- Job: keep a 12.5 kg battery down in its box when a driverless carrier crosses bumps, and carry three fuse and diode holders close to its terminals.
- Datum: centre of the battery's top face; x sideways, y rearward, mm.
- Battery: 196 wide, 296 long, plastic case. Its terminals end at y -119. It lifts straight up for exchange.
- Chassis flanges on both sides: top at z -54, x 106 to 130, with M5 nuts at x ±122.5, y -83 and -31.
- Two foam cushions, 30 × 70 × 8, go between part and battery at x ±72 and are squeezed by 2.
- Three holders, 24 × 46 and 22 high, each with two M4 fixings 62 apart along y, at x 45, 5 and -35.
- Upward load: 125 N.
- Nothing hard may touch the battery case.
- Quantity: 300 a year.

A hat-shaped strap reaches over the battery from one flange to the other and comes off with four screws. It is folded from 1.9 mm DC01, a soft sheet that takes four bends well, and zinc plated.

Its inside is 202 mm wide, so 3 mm stays free on each side of the case. The underside of its top lies 6 mm above the battery, which squeezes the 8 mm cushions by the 2 mm asked. The cushions sit near the walls. The strap's middle lies 55 mm ahead of the battery's, so a bump tips the battery about its front lower edge, 93 mm ahead of the strap's middle and 148 mm ahead of the battery's. The strap then holds 125 × 148 / 93 = 199 N. Half of that, 100 N at a lever of 29 mm, bends the 86 mm wide strap to about 56 MPa, well below the 140 MPa that DC01 bears before it yields.

At 86 mm it is wide enough for the holders' 62 mm fixings and ends well behind the terminals. Those fixings are clinch studs, flush below and pointing up, so no screw tip faces the battery. The four foot holes are 5.5 mm and give the M5 screws some play over the welded flanges.

CAD program (build123d, mm):

```python
"""Battery retainer. The origin is the middle of the strap's top face, 55 mm ahead of the brief's datum and 7.9 mm above it.
The places in the constants count from the carrier's middle and from the floor."""

from build123d import *

SIDES = (1, -1)
SKIN = 1.52
STRAP = 1.9
TRAY = 3.42
CLEAR = {3: 3.4, 4: 4.5, 5: 5.5, 6: 6.6, 8: 9}  # clearance holes by thread
TRAY_Z = 28
FLOOR_Z = TRAY_Z + TRAY
RIB_TOP_Z = 135
RIB_FLANGE_X = 130
BATTERY = (196, 296, 156)
BATTERY_Z = FLOOR_Z + SKIN
BATTERY_TOP_Z = BATTERY_Z + BATTERY[2]
RETAINER_Y, RETAINER_L, RETAINER_IN, RETAINER_SCREW_X, RETAINER_SCREWS_Y = 148, 86, 101, 122.5, (120, 172)
CUSHION = (30, 70, 8)
CUSHION_SQUEEZE = 2
RETAINER_TOP_Z = BATTERY_TOP_Z + CUSHION[2] - CUSHION_SQUEEZE + STRAP
FUSES_X = (45, 5, -35)
FUSE_HOLES = 62


def folded(points, t, plane=Plane.XY):
    """The section of a bent sheet: one face runs through the points, the metal lies on their left, and each inside radius is t."""
    near = [Vector(p) for p in points]
    ways = [(b - a).normalized() for a, b in zip(near, near[1:])]
    lefts = [Vector(-w.Y, w.X) for w in ways]
    far = [p + (u + v) * (t / (1 + u.dot(v))) for p, u, v in zip(near, lefts[:1] + lefts, lefts + lefts[-1:])]
    with BuildSketch(plane) as sketch:
        with BuildLine():
            Polyline(*near, *far[::-1], close=True)
        make_face()
        for k in range(1, len(near) - 1):
            inner, outer = (far[k], near[k]) if ways[k - 1].cross(ways[k]).Z > 0 else (near[k], far[k])
            fillet(sketch.vertices().sort_by_distance(outer)[0], 2 * t)
            fillet(sketch.vertices().sort_by_distance(inner)[0], t)
    return sketch.sketch


RETAINER_BOLTS = [(s * RETAINER_SCREW_X, y) for s in SIDES for y in RETAINER_SCREWS_Y]

foot, top = RIB_TOP_Z - RETAINER_TOP_Z, -STRAP
half = [(RIB_FLANGE_X, foot), (RETAINER_IN, foot), (RETAINER_IN, top)]
with BuildPart() as retainer:
    extrude(folded([(-x, z) for x, z in half] + half[::-1], STRAP, Plane.XZ), amount=RETAINER_L / 2, both=True)
    with Locations(*[(x, y - RETAINER_Y) for x, y in RETAINER_BOLTS]):
        Hole(CLEAR[5] / 2)
    with Locations(*[(x, j * FUSE_HOLES / 2) for x in FUSES_X for j in SIDES]):  # for flush clinch studs: nothing stands out toward the battery
        Hole(4 / 2)

result = retainer.part
```
